The rear deck of a tow vehicle needs a removable cover over the electrics and the hitch. Datum: the centreline, the seam with the next lid (y 0, running back) and the floor (z).

These are the faces that it meets. The rails' tops are at z 174, with outer faces at x ±245. The rear member's top, also z 174, covers y 594.5 to 619.5. Six tabs with M5 nuts have their tops at z 193.5, at x ±207, y 24, 222 and 582. Foam tape, 5 thick and 12 wide, lies along the seam on a flange at z 174 and should be squeezed by about 30%. A 25 mm tow pin rises through the deck at x 0, y 362. Its guide block stands under the deck with its top at z 187, 80 wide and 44 long about the pin, and has a wiper ring of 32 round the pin.

The deck must stay below z 200, because it passes under cages. Dust and mop water are to be kept out. 150 a year.

A flat sheet would rattle and leave the sides open, so the lid is a shallow pan of 1.5 mm DC01, laser-cut and folded down on all four sides. On the tabs its deck comes to z 195.

The side lips reach the rails at z 174 and stand 6 inside the rails' outer faces. The rear lip comes down on the rear member. At the seam the lip ends at z 177.5, which squeezes the 5 mm foam to 3.5. The side lips run the full length and cover the ends of the cross lips, with gaps of 0.4, so the corners need no welding. Above the lips, though, the folds leave a bend relief 4 square at each corner, which would let water in. Seam sealer fills all four after coating, and runs on down the gaps of 0.4, which lead inside too.

The screw holes are 6.6 for M5, since the tabs are welded and won't all sit true. The pin's hole is 30, 2.5 clear all round. Dust and mop water would pass through that gap to the electrics, so a ring of closed-cell foam is stuck under the deck round the hole after coating, 44 outside, 34 inside and 9 thick. The guide block squeezes it to 6.5, and the block's wiper closes the rest. The blank's edges are brushed before folding, because hands will lift it, and the lid is powder-coated.

CAD program (build123d, mm):

```python
"""Rear lid. Here y runs back from the vehicle's front, and the seam, the brief's y 0, lies at y 808."""

from build123d import *

LENGTH = 1480
HEIGHT = 195
RAIL_TOP = 174
SKIN = 1.5
LID_HALF = 239
LID_SEAMS = (542, 808)
LID_REAR = LENGTH - 58
LID_SCREW_X = 207
REAR_LID_SCREWS = (832, 1030, 1390)
SEAL_SIZE, SEAL_SQUEEZE = (472, 12, 5), 0.3  # foam under the lids' seams
PIN_Y = 1170
PIN_D = 25
CLEAR = {3: 3.4, 4: 4.5, 5: 5.5, 6: 6.6, 8: 9, 10: 11}
BOTH = (1, -1)


def pair(x, y):
    return [(s * x, y) for s in BOTH]


def across_y(y):
    """The upright plane at y, with x and z as its coordinates."""
    return Plane.XZ.offset(-y)


def folded(plane, points, thick, radius=None):
    """Section of a sheet bent along points; the metal lies left of the way."""
    near = [Vector(*p) for p in points]
    ways = [(b - a).normalized() for a, b in zip(near, near[1:])]
    left = [Vector(-w.Y, w.X) for w in (ways[0], *ways, ways[-1])]
    far = [p + (a + b) * thick / (1 + a.dot(b)) for p, a, b in zip(near, left, left[1:])]
    with BuildSketch(plane) as section:
        Polygon(*near, *far[::-1], align=None)
        for k in range(1, len(near) - 1):
            inner, outer = (far[k], near[k]) if ways[k - 1].cross(ways[k]).Z > 0 else (near[k], far[k])
            fillet(section.vertices().sort_by_distance(inner)[0], radius or thick)
            fillet(section.vertices().sort_by_distance(outer)[0], (radius or thick) + thick)
    return section.sketch


def block(xs, ys, zs, mode=Mode.ADD):
    """A box between two x, two y and two z."""
    with Locations((sum(xs) / 2, sum(ys) / 2, sum(zs) / 2)):
        Box(*(abs(b - a) for a, b in (xs, ys, zs)), mode=mode)


def holes(plane, points, d, depth):
    with Locations(*[plane.location * Pos(*p) for p in points]):
        Hole(d / 2, depth)


DECK = Plane.XY.offset(HEIGHT)


def lid(front, rear):
    """A shallow pan, open side down, whose side lips cover the ends of its cross lips; seam sealer fills the bend reliefs above them. At a seam its lip stands on the foam."""
    bend, middle = 2 * SKIN, (front + rear) / 2
    feet = [RAIL_TOP + (1 - SEAL_SQUEEZE) * SEAL_SIZE[2] * any(abs(y - seam) < 1 for seam in LID_SEAMS) for y in (front, rear)]
    with BuildPart() as pan:
        extrude(folded(across_y(middle), [(LID_HALF, RAIL_TOP), (LID_HALF, HEIGHT), (-LID_HALF, HEIGHT), (-LID_HALF, RAIL_TOP)], SKIN), amount=(rear - front) / 2 - bend - 1, both=True)
        extrude(folded(Plane.YZ, [(rear, feet[1]), (rear, HEIGHT), (front, HEIGHT), (front, feet[0])], SKIN), amount=LID_HALF - bend - 1, both=True)
        lip = (RAIL_TOP, HEIGHT - bend - 1)
        for s in BOTH:
            block((s * LID_HALF, s * (LID_HALF - SKIN)), (front, rear), lip)
        for ys, foot in zip(((front, front + SKIN), (rear - SKIN, rear)), feet):
            block((SKIN + 0.4 - LID_HALF, LID_HALF - SKIN - 0.4), ys, (foot, lip[1]))
    return pan.part


with BuildPart() as cover:
    add(lid(LID_SEAMS[1] + 0.5, LID_REAR))
    holes(DECK, [p for y in REAR_LID_SCREWS for p in pair(LID_SCREW_X, y)], CLEAR[6], SKIN)
    holes(DECK, [(0, PIN_Y)], PIN_D + 5, SKIN)  # a foam ring under the deck seals it to the guide block

result = cover.part
```
